Ten air units, 2.2 kg in all, go into the manipulator's control box on one panel, so that they can be piped on the bench. The box is 1.5 mm sheet with a flat floor of 199 × 410 mm. Four M8 screws at x −72.5 and 42.5, y −170 and 177 (from the box's centre, in mm) pass through panel and box into the machine. A pressure gauge, put in from outside through the left wall at y −145, reaches in to x −66.5, above the panel.

Each unit has two M4 screws, at the point given plus and minus the offset; that point is the unit's centre, but for the manifold, whose centre lies at y −45:
- regulators (−5, 124) and (−5, 30): (17, 11)
- selector (−67, 77): (10, 12)
- booster (−13, −27): (24, 24)
- manifold (42, −38): (0, 11)
- distributor (74, 120), brake valve (74, 20): (0, 38)
- trim valve (−67, −90): (13, 13)
- non-return valve (42, −125): (9, −9)
- reservoir (−12, −140): (31, 0)

The screws reach 5 mm into the panel, the reservoir's 4 mm. Units are changed on site from the front. 60 a year.

Fitters reach the units from the front only, so the panel itself must hold the threads; nuts behind it would be out of reach. That sets the thickness. In 6 mm of S235 an M4 screw that enters 5 mm finds seven turns and stops short of the box floor; the reservoir's screws, 4 mm deep, find more than five, which is enough for its 150 g. Steel threads stand repeated changes better than aluminium ones. The 2.2 kg of units is no load for it.

The blank is laser-cut, then its twenty M4 holes are drilled and tapped. It measures 170 × 390 mm with 6 mm corners. The outermost M4 screws lie 80 mm left and 74 mm right of centre, so at least 3 mm of metal stays outside their holes. In the box it leaves 14.5 mm at each side and 10 mm at each end. The gauge reaches 18.5 mm over its left edge, so the panel can be lifted out with its piping only once the gauge is out of the wall.

Four 9 mm holes pass the M8 screws. Their heads bear on the panel, which spreads the clamping force over the thin box floor.

The part in build123d (millimetres):

```python
"""Valve panel."""

from build123d import *

CLEAR = {4: 4.5, 5: 5.5, 6: 6.6, 8: 9, 10: 11, 12: 13.5, 16: 17.5, 20: 22}
BOX_SCREWS = [(x, y) for x in (-72.5, 42.5) for y in (-170, 177)]
PANEL, PANEL_T = (170, 390), 6
REGULATORS, SELECTOR_AT, BOOSTER_AT, TRIM_AT = [(-5, 124), (-5, 30)], (-67, 77), (-13, -27), (-67, -90)
BOOSTER_SIZE = (64, 64, 50)
MANIFOLD_SIZE = (30, 60, 50)
BOOSTER_IN = -12
MANIFOLD_OUT = 6
JOINER_GAP = 8
MANIFOLD_AT = (BOOSTER_AT[0] + (BOOSTER_SIZE[0] + MANIFOLD_SIZE[0]) / 2 + JOINER_GAP, BOOSTER_AT[1] + BOOSTER_IN - MANIFOLD_OUT)
BRAKE_DISTRIBUTOR_AT = (74, 120)
BRAKE_VALVE_AT = (74, 20)
RESERVOIR_SIZE = (50, 70)
RESERVOIR_AT = (-12, -140)
RECEIVER_SIZE = (64, 120)
TANK_FOOT = (6, 30, 4)
LINE_Y = -125


def through(points, d):
    with Locations(*points):
        Hole(d / 2)


def flat(size, holes=(), d=0, radius=2):
    """A rectangular plate about the z axis."""
    with BuildPart() as plate:
        with BuildSketch():
            RectangleRounded(*size[:2], radius) if radius else Rectangle(*size[:2])
        extrude(amount=size[2])
        if holes:
            through(holes, d)
    return plate.part


DISTRIBUTOR_SCREWS = [(0, -38), (0, 38)]
RESERVOIR_SCREWS, RECEIVER_SCREWS = ([(s * (d / 2 + TANK_FOOT[0]), 0) for s in (-1, 1)] for d, _ in (RESERVOIR_SIZE, RECEIVER_SIZE))
UNIT_SCREWS = {"regulator": [(-17, -11), (17, 11)], "selector": [(-10, -12), (10, 12)], "booster": [(-24, -24), (24, 24)], "manifold": [(0, -4), (0, 18)], "brakes": DISTRIBUTOR_SCREWS,
               "trim": [(-13, -13), (13, 13)], "check": [(-9, 9), (9, -9)], "clamp": DISTRIBUTOR_SCREWS, "reservoir": RESERVOIR_SCREWS}
PANEL_UNITS = [("regulator", REGULATORS[0]), ("regulator", REGULATORS[1]), ("selector", SELECTOR_AT), ("booster", BOOSTER_AT), ("manifold", MANIFOLD_AT), ("brakes", BRAKE_DISTRIBUTOR_AT),
               ("trim", TRIM_AT), ("check", (MANIFOLD_AT[0], LINE_Y)), ("clamp", BRAKE_VALVE_AT), ("reservoir", RESERVOIR_AT)]
PANEL_HOLES = [(x + u, y + v) for kind, (x, y) in PANEL_UNITS for u, v in UNIT_SCREWS[kind]]

with BuildPart() as panel:
    add(flat((*PANEL, PANEL_T), PANEL_HOLES, 4, 6))
    through(BOX_SCREWS, CLEAR[8])

result = panel.part
```
